This part holds a robot elbow's motor and passes 200 N·m of torque and 156 N·m of tilting to the casting. From the gear's face (z = 0): the gear has a Ø66.96 × 1.5 spigot and twelve M4 screws on Ø75 from 0°. Its 67 × 1 O-ring, at the spigot's root, seals on the housing's face. A 42 × 4 shaft seal starts at 1.7, a 1 mm wave washer at 6.5 and a 35 × 44 × 5 bearing at 7.5. The casting's ledge, bore Ø82, lies at 12.5 to 18.5, with twelve M4 screws on Ø90 from 15°; below it Ø106 is free. The Ø69.92 stator spans 17 to 40, its windings 4 mm more each way. A rear plate with a Ø69.96 × 1.5 spigot closes it at 46 by six M3 on Ø76 at 30°, 110°, 150°, 230°, 270° and 350°. Motor leads leave at 180°. A driver must pass to twelve Ø7 heads on Ø95 from 0°. Quantity: 1,500 a year.

Heat and torque both leave through the ledge, so I choose 6061, which conducts well, turned from hollow bar and finished on the mill.

The flange is 12.5 mm thick and Ø103. Friction asks 200 / (0.045 × 12 × 0.15) = 2.5 kN of each M4 in the ledge and 3.0 kN of each at the gear, where tilting adds up to 4 × 156 / (12 × 0.075) = 0.7 kN. Twelve rounded cut-outs, about 20 mm across, turn the flange into lugs, and the driver passes between them. The lugs hold the ledge's threads.

A Ø81.9 pilot fits the ledge. Behind it the body drops to Ø81.4, so the casting slides over freely. The Ø70 bore for the bonded stator leaves a wall of 5.7 mm, enough for the rear plate's M3 threads.

Stepped seats take seal, washer and bearing; a thin web with a Ø39 eye backs the washer. At 180° a notch, 10 mm wide and 7 mm deep, lets the leads out.

The model, in FreeCAD:

```python
"""Elbow motor housing. Here z = 0 is the joint's output face; the gear's face, the brief's zero, lies at z = 57.5."""

import FreeCAD as App
import Part
from FreeCAD import Vector
from math import cos, hypot, radians, sin

LEAD = 0.5
PITCH = {3: 0.5, 4: 0.7}  # ISO 261

# Inside of the housing
ledge = 6
ledge_circle = 90
ledge_screw = (4, 14)  # size, length
count = 12  # screws in the ledge, and in the output flange
# Output flange and cable tube
flange = 6
pilot_play = 0.1
# Crossed roller bearing
cross = (20, 85, 18.5)  # bore, outside, width
# Strain wave gear
cup = (62, 34)  # diameter, length
spigot = 67
case = (67, 85)  # bore at the bearing, outside
stack_circle = 75
stack_screw = (4, 50)
# Motor, brake, encoders and board
body = 82
lugs = (103, 1)  # diameter over the lugs, half the angle of each cut-out's centre line
stator = (42, 70, 23, 4)  # bore, outside, stack, end turns
front = ("6707", 35, 44, 5)
wave_washer = (39, 0.3, 5)  # bore, thickness, waves
lip_seal = (42, 4)
post_circle = 76

STACK_COUNT = 12
NOSE, SPIGOT, RUNNING = 1, 1.5, 0.5  # pilot depths, and the gap to what turns
SEAL_EDGE = 0.15
SHOULDER = 0.8
WAVE_WASHER_FITTED = 1
MOTOR_LEAD = 180
TIE_ANGLE = 30
CARRIER_ANGLE = 110
LEAD_NOTCH = (10, 7)  # wide and deep

cross_z = flange - NOSE
gear_z = cross_z + cross[2]
motor_z = gear_z + cup[1]
seal_z = motor_z + SPIGOT + 0.2
front_z = seal_z + lip_seal[1] + SHOULDER + WAVE_WASHER_FITTED
floor_z = front_z + front[3]
stack_z = floor_z + RUNNING + stator[3]
rear_z = stack_z + stator[2] + stator[3] + RUNNING
plate_z = rear_z + SPIGOT
slim = body - 0.6  # what passes through the housing's ledge


def polar(radius, angle):
    return radius * cos(radians(angle)), radius * sin(radians(angle))


def circle(diameter, count, first=None):
    """Places evenly spaced on a circle, half a step from +x unless the first angle is given."""
    return [polar(diameter / 2, (180 / count if first is None else first) + k * 360 / count) for k in range(count)]


def half_section(*corners):
    """Points (radius, z) of a turned piece from corners (diameter, z) or (diameter, z, chamfer)."""
    points = []
    for k, (d, z, *edge) in enumerate(corners):
        if not edge:
            points.append((d / 2, z))
            continue
        for other in (corners[k - 1], corners[(k + 1) % len(corners)]):
            share = edge[0] / hypot((other[0] - d) / 2, other[1] - z)
            points.append((d / 2 + share * (other[0] - d) / 2, z + share * (other[1] - z)))
    return points


def turn(points):
    """Revolves a half section about the z axis."""
    corners = [Vector(-r, 0, z) for r, z in points]
    half = Part.Face(Part.makePolygon(corners + corners[:1]))
    return half.revolve(Vector(0, 0, 0), Vector(0, 0, 1), 360)


def tapped(places, z, d, depth, through=True, direction=Vector(0, 0, -1)):
    """Cylinders that cut tapped holes, with the thread's diameter and depth."""
    tools = []
    for x, y in places:
        tools.append(Part.makeCylinder(d / 2, depth, Vector(x, y, z), direction))
        if not through:
            drilled = round((d - PITCH[d]) * 20) / 20
            tools.append(Part.makeCylinder(drilled / 2, depth + 3 * PITCH[d], Vector(x, y, z), direction))
    return tools


def motor_housing_section():
    seat, (seal, seal_width), outside = front[2], lip_seal, stator[1]
    pilot_end, washer_z, eye = floor_z + ledge, front_z - WAVE_WASHER_FITTED, wave_washer[0]
    return half_section(
        (spigot, motor_z, SEAL_EDGE), (lugs[0], motor_z, LEAD), (lugs[0], floor_z, LEAD), (body - pilot_play, floor_z),
        (body - pilot_play, pilot_end), (slim, pilot_end + 1),
        (slim, plate_z, LEAD), (outside, plate_z, LEAD), (outside, stack_z), (outside - 2, stack_z),
        (outside - 2, floor_z), (seat, floor_z, 0.3), (seat, washer_z),
        (eye, washer_z), (eye, seal_z + seal_width), (seal, seal_z + seal_width),
        (seal, seal_z, LEAD), (spigot, seal_z))


def post_places():
    """Three screws of the rear plate, and three that hold the carrier as well."""
    return circle(post_circle, 3, TIE_ANGLE) + circle(post_circle, 3, CARRIER_ANGLE)


def motor_housing_holes():
    return (
        # ledge screws
        tapped(circle(ledge_circle, count), floor_z, ledge_screw[0], floor_z - motor_z)
        # plate and carrier screws
        + tapped(post_places(), plate_z, 3, 10, False)
        # stack screws
        + tapped(circle(stack_circle, STACK_COUNT, 0), motor_z, stack_screw[0],
                 2 * stack_screw[0] - 0.5, False, Vector(0, 0, 1))
    )


def lug_cutout():
    """The arc-shaped slot on +x between two lugs."""
    over, arc = lugs
    middle, half_width = over / 2, (over - case[1]) / 2
    inner, outer = middle - half_width, middle + half_width

    def point(radius, angle, along=0):
        x, y = polar(radius, angle)
        dx, dy = polar(along, angle + 90)
        return Vector(x + dx, y + dy, motor_z)

    edges = [
        Part.Arc(point(inner, -arc), point(inner, 0), point(inner, arc)).toShape(),
        Part.Arc(point(inner, arc), point(middle, arc, half_width), point(outer, arc)).toShape(),
        Part.Arc(point(outer, arc), point(outer, 0), point(outer, -arc)).toShape(),
        Part.Arc(point(outer, -arc), point(middle, -arc, -half_width), point(inner, -arc)).toShape(),
    ]
    return Part.Face(Part.Wire(edges)).extrude(Vector(0, 0, floor_z - motor_z))


piece = turn(motor_housing_section())

slot = lug_cutout()
piece = piece.cut([slot.rotated(Vector(0, 0, 0), Vector(0, 0, 1), k * 360 / count) for k in range(count)])

x, y = polar(post_circle / 2, MOTOR_LEAD)
length, (width, depth) = body - stator[1], LEAD_NOTCH
piece = piece.cut(Part.makeBox(length, width, depth, Vector(x - length / 2, y - width / 2, plate_z - depth)))

piece = piece.cut(motor_housing_holes())

result = piece.removeSplitter()
Part.show(result)
```
